On the side of a robot's tool end sits a socket for gripper cables. This part holds it. Take x outward from the flat it stands against, z up from the shelf below, y = 0 in the middle.

- The flat has two M2.5 threads at y = ±12, z = 26, right through the wall, which is 6.3 mm thick there, and a 6 mm hole for the lead at z = 18.
- Socket: at z = 18, thread M8×1 for 7 mm behind a hexagon collar of 10 mm across flats; its nose stands 10.5 mm out from the collar's seat. Wires leave at its back.
- Plastic ring segments stand on both sides, at y = ±20.2.
- A light bar, 40 mm wide and 10 mm deep, is bonded on top; its underside is at z = 32.

Someone may push the plug up, down or sideways with 50 N. Hands touch the part. Dry rooms, 200 a year.

The ring segments and the light bar set a width of 40 mm and a height of 32 mm. Depth is mine to choose, and the socket decides it. Its collar lies in a recess 13 mm wide and 1.5 mm deep, and its thread runs 7 mm further in. With a 12 mm block, 3.5 mm remains behind the socket for the wires to turn into the neck.

A 50 N push at the socket's nose acts 21 mm from the flat. Upward is the worst way: the block then pries about its top edge, 6 mm above the two screws, and pulls them with 50 × 21 / 6 = 175 N together, which is still little for M2.5. Their heads sit in 3 mm counterbores.

I mill it from 6061-T6, which holds the fine M8×1 thread better than a printed plastic would. The corners are rounded to 2 mm and the front edges chamfered by 0.8 mm for the hands.

CAD program (FreeCAD, mm):

```python
"""Connector block. Here the flat lies at x = -36 and the shelf at z = 71, and -x looks outward."""

import FreeCAD as App
import Part
from FreeCAD import Vector

BLOCK_X, BLOCK_WIDTH, BLOCK_Z, BLOCK_SCREW = (-48, -36), 40, (71, 103), (12, 97)
BLOCK_CORNER, BLOCK_EDGE, BLOCK_SEAT, BLOCK_RECESS = 2, 0.8, 3, (13, 1.5)  # the socket's collar lies in the recess
TOOL_SOCKET_Z = 89
TOOL_SOCKET_D = 8
CLEAR = {2: 2.4, 2.5: 2.9, 3: 3.4, 4: 4.5, 5: 5.5, 6: 6.6}
COUNTERBORE = {2.5: 5, 3: 6, 4: 7.5}


def rod(d, length, at):
    """A cylinder that runs inward, along +x, from the point at."""
    return Part.makeCylinder(d / 2, length, Vector(*at), Vector(1, 0, 0))


FAR = 200  # reach of a trimming cut

body = Part.makeBox(
    BLOCK_X[1] - BLOCK_X[0],
    BLOCK_WIDTH,
    BLOCK_Z[1] - BLOCK_Z[0],
    Vector(BLOCK_X[0], -BLOCK_WIDTH / 2, BLOCK_Z[0]),
)

# the four edges along x
corners = [e for e in body.Edges if abs(e.CenterOfMass.x - sum(BLOCK_X) / 2) < 1e-3]
body = body.makeFillet(BLOCK_CORNER, corners)

# the rim of the outer face
rim = [e for e in body.Edges if abs(e.CenterOfMass.x - BLOCK_X[0]) < 1e-3]
body = body.makeChamfer(BLOCK_EDGE, rim)

tools = [
    rod(TOOL_SOCKET_D, 20, (BLOCK_X[0] + BLOCK_RECESS[1], 0, TOOL_SOCKET_Z)),
    rod(BLOCK_RECESS[0], BLOCK_RECESS[1], (BLOCK_X[0], 0, TOOL_SOCKET_Z)),
]
for side in (-1, 1):
    place = (BLOCK_X[0], side * BLOCK_SCREW[0], BLOCK_SCREW[1])
    tools += [rod(CLEAR[2.5], FAR, place), rod(COUNTERBORE[2.5], BLOCK_SEAT, place)]

for tool in tools:
    body = body.cut(tool)

result = body
Part.show(result)
```
